The cable plug of a moving motor must not drag on the deck below it. An arm from the slide is to carry the socket.

- Socket: 21 mm square, lying across the arm and tied on with a 3.5 mm wide, 1 mm thick cable tie. Its underside is level with the slide's underside.
- Its middle is 62 mm outside the slide's edge, measured along the arm.
- The slide has M3 threads in its underside, 73 and 91 mm from the socket's middle.
- The fixed deck lies 12 mm below the slide; keep at least 5 mm free, tie included.
- Load: 0.1 kg of plug and cable, and 10 N by hand when unplugging.
- 20 a year, indoors.

With 12 mm to the deck, a flat strip under the slide is the simplest arm. It needs no bend, because the socket's underside is level with the face the arm is screwed to. It is laser cut from 3 mm 6061-T6, drilled, countersunk and anodised.

The strip is 16 mm wide and 116 mm long. A 10 N pull at 73 mm from the first screw gives 730 N mm; over the 16 mm³ left at that screw's countersunk hole it is about 46 MPa, with about 0.5 mm of bending. Thickness takes 3 of the 12 mm and the tie 1 more, so 8 mm stays free. Countersunk screws keep the underside flush.

Two 4.5 mm holes, 22 mm apart, pass the tie close to each side of the socket, so it cannot slide along the arm. The corners have a 3 mm radius.

The part in CadQuery (millimetres):

```python
"""Socket arm."""

import cadquery as cq

plug_w = 21
socket_arm_w, socket_arm_y, socket_arm_t, socket_arm_screw_y = 16, (-18, 98), 3, (73, 91)
strap_t = 1
CLEAR = {3: 3.4, 4: 4.5, 5: 5.5, 8: 9}
SUNK_HEAD = {3: 6.72, 4: 8.96, 5: 11.2}


def both(v, about=0):
    return about - v, about + v


socket_arm_screws = [(0, y) for y in socket_arm_screw_y]
socket_arm_holes = [(0, y) for y in both((plug_w + strap_t) / 2)]

# The underside, seen from below: the screws' heads sink into it.
underside = cq.Plane(origin=(0, 0, 0), xDir=(-1, 0, 0), normal=(0, 0, -1))

arm = (
    cq.Workplane("XY")
    .center(0, sum(socket_arm_y) / 2)
    .rect(socket_arm_w, socket_arm_y[1] - socket_arm_y[0])
    .extrude(socket_arm_t)
    .edges("|Z")
    .fillet(3)
    .copyWorkplane(cq.Workplane(underside))
    .pushPoints(socket_arm_screws)
    .cskHole(CLEAR[3], SUNK_HEAD[3], 90)
    .copyWorkplane(cq.Workplane(underside))
    .pushPoints(socket_arm_holes)
    .hole(4.5)
)

result = arm
```
